An 800 mm wide shaking incubator needs a door that insulates its 65 °C chamber, shows the flasks and houses the controls. With x from the cabinet's middle and z from the bench, it covers a 520 × 465 mm opening about (-82.5, 467.5), against a hollow gasket 14 wide and 11 high that wants 2 mm of squeeze and pushes back with 17 N, as felt at the door's free edge; it holds 4 mm panes of 480 × 370 and 510 × 400 about (-82.5, 475), hinge leaves 30 × 40 × 2.5 at the right edge, z 290 and 704, two 15 × 5 magnets at (-376, 215) and (-376, 700), each pulling 38 N across 0.2 mm, a 10 × 35 reed switch at (-376, 300), and a 164 × 186 board about (289.5, 566) with display and eleven keys on 13 mm buttons. Opening may take 70 N; 600 a year.

The door is both insulation and housing, so I mould it in integral-skin polyurethane of about 0.3 g/cm³ and paint it. Reaction moulding suits 600 a year.

It is 800 × 550 mm and 64 mm thick. Board pocket, pane rebates and finger recess all open to the rear with 1° of draft. The outer pane lies behind a 3 mm lip at the front, and 53 mm of air separates it from the inner one. The board's pocket leaves a 5 mm front skin, pierced for keys and display.

Bosses round the magnets stand 6 mm off the back and land on the cabinet. With a 3 mm groove they leave the gasket 9 of its 11 mm, which is the wanted squeeze. The magnets lie 0.2 mm below the bosses and never strike. Opening takes 2 × 38 - 17 = 59 N plus hinge friction.

The finger recess is 160 mm long and 40 mm deep, at the free edge. Two slanted 8 mm tunnels for leads are drilled after moulding.

CAD program (FreeCAD, mm):

```python
"""Door."""

import math
import FreeCAD as App
import Part
from FreeCAD import Vector

WIDTH = 800
HEIGHT = 805
SIDE = WIDTH / 2
EDGE_R = 8
DRAFT = 1
SLOPE = math.tan(math.radians(DRAFT))
AXIS_X = -82.5
OPENING_X, OPENING_Z = (AXIS_X - 260, AXIS_X + 260), (235, 700)
SHEET, GAP = 1.21, 0.8  # thin covers, and the room round each in its rebate
INSERTS = {4: (6, 10, 8), 6: (8, 14, 11)}  # closed moulding-in inserts by their thread: outside, length, depth of full thread
DOOR_FRONT, DOOR_BACK, DOOR_Z, DOOR_CHIN, DOOR_R = -70, -6, (187, 737), 25, 3
WINDOW_W, WINDOW_H, WINDOW_Z, WINDOW_R, WINDOW_LIP = 440, 330, 475, 6, 3
PANE_T = 4
OUTER_PANE = (480, 370)
INNER_PANE = (510, 400)
PANE_ROOM = 2
TAPE_T = 2
FOIL_LAP = 2.5
DISPLAY_W, DISPLAY_H, DISPLAY_X, DISPLAY_Z, DISPLAY_R = 88, 150, 253, 566.5, 5
KEY_X, KEY_Z, KEY_ACROSS, KEY_PITCH, KEY_D, ARROW_R, ARROW_OFF, KEY_PLAY = 314, 622, 22, 28, 15, 10, 9.5, 0.5
BUTTON_H = 13
ROUND_KEYS = [(KEY_X, KEY_Z - k * KEY_PITCH) for k in range(5)] + [(KEY_X + 2 * KEY_ACROSS, KEY_Z - k * KEY_PITCH) for k in (0, 2)]
ARROW_KEYS = [(KEY_X + KEY_ACROSS, KEY_Z - k * KEY_PITCH + up * ARROW_OFF, 90 * up) for k in (0, 2) for up in (1, -1)]
POCKET_X, POCKET_Z, DOOR_SKIN = (203, 376), (468, 664), 5  # for the key board
KEY_BOARD_Y = DOOR_FRONT + BUTTON_H
KEY_BOARD_SCREWS = [(214, 481), (214, 651), (358, 651), (345, 594), (340, 500)]
LID_X, LID_Z = (198, 385), (452, 680)  # cover over the key board
LID_SCREWS = [(x, z) for x in (215, 366) for z in (LID_Z[0] + 8, LID_Z[1] - 8)]
LOOM = (352, 520)
GRIP_Z, GRIP_IN, GRIP_DEEP = (380, 540), 24, 40  # finger recess behind the left edge
GASKET_W = 14
GASKET_OUT = 9
GASKET_SUNK = 3
GASKET_LONG, GASKET_SHORT = (b - a + 2 * GASKET_OUT for a, b in (OPENING_X, OPENING_Z))
HINGE_ZS = (270, 684)
HINGE_L = 40
HINGE_W = 30
HINGE_T = 2.5
HINGE_HOLE_X = -19
ANCHOR = (20, HINGE_L, 30)
ANCHOR_KEY = 8
ANCHOR_KEY_AT = 20
CATCHES, REED, REED_D, REED_L = [(-376, 215), (-376, 700)], (-376, 300), 10, 35  # all at the free edge, so the switch opens with the door ajar
MAGNET_D, MAGNET_T, MAGNET_SUNK = 15, 5, 0.2  # sunk, so that the door lands on its bosses and never on a magnet
TUNNEL_D, TUNNEL_L, TUNNEL_SLANT, TUNNEL_Y = 8, 55, 15, -34  # drilled from between the panes, under the gasket, for leads


def mid(span):
    return sum(span) / 2


def size(span):
    return span[1] - span[0]


def back(x, y, z):
    """A place on the back of the door, with its z axis into the door."""
    return App.Placement(Vector(x, y, z), App.Rotation(Vector(1, 0, 0), 90))


def rounded(width, height, radius, z=0):
    """The outline of a rounded rectangle about the z axis."""
    x, y = width / 2, height / 2
    a, b = x - radius, y - radius
    up = Vector(0, 0, 1)
    return Part.Wire([
        Part.makeLine(Vector(x, -b, z), Vector(x, b, z)),
        Part.makeCircle(radius, Vector(a, b, z), up, 0, 90),
        Part.makeLine(Vector(a, y, z), Vector(-a, y, z)),
        Part.makeCircle(radius, Vector(-a, b, z), up, 90, 180),
        Part.makeLine(Vector(-x, b, z), Vector(-x, -b, z)),
        Part.makeCircle(radius, Vector(-a, -b, z), up, 180, 270),
        Part.makeLine(Vector(-a, -y, z), Vector(a, -y, z)),
        Part.makeCircle(radius, Vector(a, -b, z), up, 270, 360),
    ])


def pocket(place, width, height, depth, radius, foot=0):
    """The drafted room that a core leaves under a place."""
    inset = depth * SLOPE
    room = Part.makeLoft([rounded(width, height, radius),
                          rounded(width - 2 * inset, height - 2 * inset, radius - inset, depth)], True, True)
    if foot:
        room = room.makeFillet(foot, [e for e in room.Edges if e.CenterOfMass.z > depth - 0.01])
    room.Placement = place
    return room


def rebate(place, xs, ys, depth, radius=4):
    return pocket(place, size(xs) + 2 * GAP, size(ys) + 2 * GAP, depth, radius)


DOOR_ANCHORS = [back(SIDE + HINGE_HOLE_X, DOOR_BACK - HINGE_T, z + HINGE_L / 2) for z in HINGE_ZS]
DOOR_M4 = {"board": [back(x, KEY_BOARD_Y, z) for x, z in KEY_BOARD_SCREWS],
           "lid": [back(x, DOOR_BACK - SHEET, z) for x, z in LID_SCREWS]}


def pin(place, d, depth):
    room = Part.makeCylinder(d / 2, depth)
    room.Placement = place
    return room


def insert_rooms(d, places):
    """What the moulded-in brass inserts take up."""
    return [pin(place, *INSERTS[d][:2]) for place in places]


def anchor_blank(place):
    length, width, depth = ANCHOR
    blank = Part.makeBox(length, width, depth, Vector(-length / 2, -width / 2, 0))
    # the polyurethane runs through it
    blank = blank.cut(Part.makeCylinder(ANCHOR_KEY / 2, length + 2, Vector(-length / 2 - 1, 0, ANCHOR_KEY_AT), Vector(1, 0, 0)))
    blank.Placement = place
    return blank


def key_rooms(more):
    """The openings for the eleven keys, wider by so much all round."""
    rooms = []
    radius = ARROW_R + 2 * more
    for x, z, turn in ARROW_KEYS:
        angles = [math.radians(turn + step) for step in (0, 120, 240)]
        corners = [Vector(x + radius * math.cos(a), DOOR_FRONT, z + radius * math.sin(a)) for a in angles]
        room = Part.Face(Part.makePolygon(corners + corners[:1])).extrude(Vector(0, DOOR_SKIN, 0))
        sides = [e for e in room.Edges if abs(e.CenterOfMass.y - DOOR_FRONT - DOOR_SKIN / 2) < 0.01]
        rooms.append(room.makeFillet(0.6 + more, sides))
    for x, z in ROUND_KEYS:
        rooms.append(Part.makeCylinder(KEY_D / 2 + more, DOOR_SKIN, Vector(x, DOOR_FRONT, z), Vector(0, 1, 0)))
    return rooms


def door_inserts():
    return insert_rooms(4, sum(DOOR_M4.values(), [])) + [anchor_blank(place) for place in DOOR_ANCHORS]


def door_moulding():
    thick = DOOR_BACK - DOOR_FRONT
    lean = thick * SLOPE
    # the lower edge falls away toward the cabinet
    profile = [Vector(-SIDE, y, z) for y, z in ((DOOR_FRONT, DOOR_Z[0] + DOOR_CHIN), (DOOR_BACK, DOOR_Z[0]),
                                                (DOOR_BACK, DOOR_Z[1] - lean), (DOOR_FRONT, DOOR_Z[1]))]
    door = Part.Face(Part.makePolygon(profile + profile[:1])).extrude(Vector(WIDTH, 0, 0))
    plan = [Vector(-SIDE, DOOR_FRONT, 0), Vector(SIDE, DOOR_FRONT, 0), Vector(SIDE - lean, DOOR_BACK, 0), Vector(lean - SIDE, DOOR_BACK, 0)]
    door = door.common(Part.Face(Part.makePolygon(plan + plan[:1])).extrude(Vector(0, 0, HEIGHT))).removeSplitter()
    door = door.makeFillet(EDGE_R, [e for e in door.Edges
                                    if abs(e.CenterOfMass.y - DOOR_BACK) < 0.01 and abs(e.CenterOfMass.x) > SIDE - lean - 0.01])
    door = door.makeFillet(DOOR_R, [e for e in door.Edges if e.CenterOfMass.y < DOOR_BACK - EDGE_R - 1])

    window = back(AXIS_X, DOOR_BACK, WINDOW_Z)
    door = door.cut([
        pocket(window, WINDOW_W + 2 * lean, WINDOW_H + 2 * lean, thick, WINDOW_R + lean),
        pocket(window, *[side + 2 * (PANE_ROOM + lean) for side in OUTER_PANE], thick - WINDOW_LIP, 6),
        pocket(window, *[side + 2 * PANE_ROOM for side in INNER_PANE], PANE_T + TAPE_T, 6),
        pocket(back(mid(POCKET_X), DOOR_BACK, mid(POCKET_Z)), size(POCKET_X), size(POCKET_Z), thick - DOOR_SKIN, 6),
        pocket(back(DISPLAY_X, DOOR_FRONT + DOOR_SKIN, DISPLAY_Z), *[side + 2 * FOIL_LAP + 0.8 for side in (DISPLAY_W, DISPLAY_H)], DOOR_SKIN, DISPLAY_R + 0.4),
        pocket(back(-SIDE, DOOR_BACK, mid(GRIP_Z)), 2 * GRIP_IN, size(GRIP_Z), GRIP_DEEP, 12, 5),
        pin(back(REED[0], DOOR_BACK, REED[1]), REED_D + 0.2, REED_L + 19),
        rebate(back(mid(LID_X), DOOR_BACK, mid(LID_Z)), LID_X, LID_Z, SHEET),
        *[rebate(back(SIDE, DOOR_BACK, z + HINGE_L / 2), (-HINGE_W, HINGE_W), (0, HINGE_L), HINGE_T) for z in HINGE_ZS],
    ]).removeSplitter()
    door = door.cut(key_rooms(KEY_PLAY))

    # the gasket's groove
    outer, inner = [Part.Face(rounded(GASKET_LONG + w, GASKET_SHORT + w, 1)).extrude(Vector(0, 0, GASKET_SUNK))
                    for w in (GASKET_W + 1, -GASKET_W - 1)]
    groove = outer.cut(inner)
    groove.Placement = back(AXIS_X, DOOR_BACK, mid(OPENING_Z))
    door = door.cut(groove).removeSplitter()

    out = Vector(0, 1, 0)
    floor = DOOR_FRONT + DOOR_SKIN
    bosses = [Part.makeCone(6.2, 6, KEY_BOARD_Y - floor, Vector(x, floor, z), out) for x, z in KEY_BOARD_SCREWS]
    bosses += [Part.makeCone(13, 12, -DOOR_BACK, Vector(x, DOOR_BACK, z), out) for x, z in CATCHES]
    door = door.fuse(bosses).removeSplitter()
    magnets = [pin(back(x, 0, z), MAGNET_D + 0.2, MAGNET_T + MAGNET_SUNK) for x, z in CATCHES]
    return door.cut(magnets + door_inserts()).removeSplitter()


slant = math.radians(TUNNEL_SLANT)
TUNNELS = [Part.makeCylinder(TUNNEL_D / 2, TUNNEL_L, Vector(AXIS_X + side * OUTER_PANE[0] / 2, TUNNEL_Y, z),
                             Vector(side * math.cos(slant), -math.sin(slant), 0))
           for side, z in ((-1, REED[1]), (1, LOOM[1]))]

result = door_moulding().cut(TUNNELS).removeSplitter()
Part.show(result)
```
